- Carries everything that stands on top of a 2,000 m float: antenna mast, hydrophone mast, pressure sensor and relief valve.
- Datum: the flat on top of the hull's dome, z up, axis at the centre.
- Dome: flat 82 mm across, 66 mm seal bore 10 mm deep, then an M64x1.5 female thread that ends at z = −18.
- All four fittings have a 22 mm shank, with a 3 mm plain 12.7 mm collar under the flange and a 1/2-20 UNF thread below it, and an O-ring 12.5 x 2. Their flanges are up to 22 mm across. The two masts stand at x = −20 and +20, y = 0.
- A 16 mm zinc anode on an M4 screw must also find room.
- Sea pressure: 200 bar, 68 kN on the seal bore; proof at 250 bar.
- Yearly need: six.

Four threaded ports, an anode and a seal have to share a disc that fits a 66 mm bore. With the masts at x = ±20, I put the other two ports at (−6, −21) and (6, 21). Each is then 25.2 mm from its nearer mast, and 22 mm flanges clear each other by 3 mm. The anode's M4 hole goes at (−20.5, 20.5).

The plate is turned from 6061-T6 bar and the ports are milled. An 80 mm flange, 8 mm thick, rests on the dome's flat. It takes the 68 kN at about 46 MPa, so the M64 thread only holds the plate in place. With the spigot below, the ports have 26 mm of depth for 22 mm shanks.

Each port starts with a 17.5 mm O-ring seat 1.5 mm deep, then a 12.8 mm plain bore. That leaves the sea only a narrow gap behind the O-ring. One 2.5 mm O-ring seals the spigot.

The model, in build123d:

```python
"""Mast plate."""

from build123d import *

COARSE = {3: 0.5, 4: 0.7, 5: 0.8, 6: 1}  # ISO 261 pitches
FINE = 1.5  # pitch of every large thread
RELIEF = 3  # width of its run-out groove
EDGE = 0.5  # edge break and lead-in
FIT = 0.1  # on the diameter of a spigot
PORT_D = 12.7
PORT_SEAT_D = 17.5
PORT_COLLAR, PORT_COLLAR_BORE = 3, 12.8  # a plain collar under the flange backs the O-ring against the sea
SEAT_DEPTH = 1.5  # squeezes a 2 mm cord by a quarter
GROOVE = {1.5: (1.15, 2.1), 2: (1.55, 2.8), 2.5: (1.95, 3.4), 3.5: (2.75, 4.5)}  # ISO 3601 cord of a static seal: depth from the bore, width
DOME_BOSS = 18
CROWN_D, CROWN_H = 80, 8
CROWN_SEAL_D, CROWN_SEAL_L, CROWN_THREAD, CROWN_CORD, CROWN_RING = 66, 9, 64, 2.5, 3
ANTENNA_AT, PHONE_AT, SENSOR_AT = (-20, 0), (20, 0), (-6, -21)
PLUG_AT = (6, 21)  # relief valve, through which the vacuum is drawn too
PORTS = (ANTENNA_AT, PHONE_AT, SENSOR_AT, PLUG_AT)
ANODE_THREAD_L = 7
CROWN_ANODE_AT = (-20.5, 20.5)


def half_section(*corners):
    """A section to revolve, through (r, z) corners. A third size chamfers that corner; a negative one rounds it."""
    with BuildSketch(Plane.XZ) as section:
        Polygon(*[c[:2] for c in corners], align=None)
        for r, z, size in (c for c in corners if len(c) == 3):
            corner = section.vertices().sort_by_distance((r, z, 0))[0]
            if size > 0:
                chamfer(corner, size)
            else:
                fillet(corner, -size)
    return section.sketch


def ring_section(bore, d, z, h):
    return half_section((bore / 2, z), (d / 2, z), (d / 2, z + h), (bore / 2, z + h))


def seal_groove(bore, cord, z, backup=0):
    """O-ring groove in a spigot that enters this bore, with room for a backup ring of this thickness."""
    depth, width = GROOVE[cord]
    return ring_section(bore - 2 * depth, bore, z, width + backup)


def outer_relief(d, z, pitch=FINE):
    return ring_section(d - 1.4 * pitch, d + 0.2, z, 2 * pitch)


def tapped_hole(d, depth, pitch=None):
    """A blind thread, with its core drilled three pitches deeper."""
    pitch = pitch or COARSE[d]
    Hole(d / 2, depth)
    Hole((d - pitch) / 2, depth + 3 * pitch)


seal, thread = (CROWN_SEAL_D - FIT) / 2, CROWN_THREAD / 2
with BuildPart() as plate:
    revolve(half_section((0, -DOME_BOSS), (thread, -DOME_BOSS, 1), (thread, -CROWN_SEAL_L), (seal, -CROWN_SEAL_L, EDGE), (seal, 0), (CROWN_D / 2, 0), (CROWN_D / 2, CROWN_H, 1), (0, CROWN_H)), Axis.Z)
    revolve(outer_relief(CROWN_THREAD, -CROWN_SEAL_L - RELIEF), Axis.Z, mode=Mode.SUBTRACT)
    revolve(seal_groove(CROWN_SEAL_D, CROWN_CORD, -CROWN_RING - GROOVE[CROWN_CORD][1]), Axis.Z, mode=Mode.SUBTRACT)
    with Locations(*[(x, y, CROWN_H) for x, y in PORTS]):
        CounterBoreHole(PORT_D / 2, PORT_SEAT_D / 2, SEAT_DEPTH)
        Hole(PORT_COLLAR_BORE / 2, PORT_COLLAR + EDGE)
    with Locations((*CROWN_ANODE_AT, CROWN_H)):
        tapped_hole(4, ANODE_THREAD_L)

result = plate.part
```
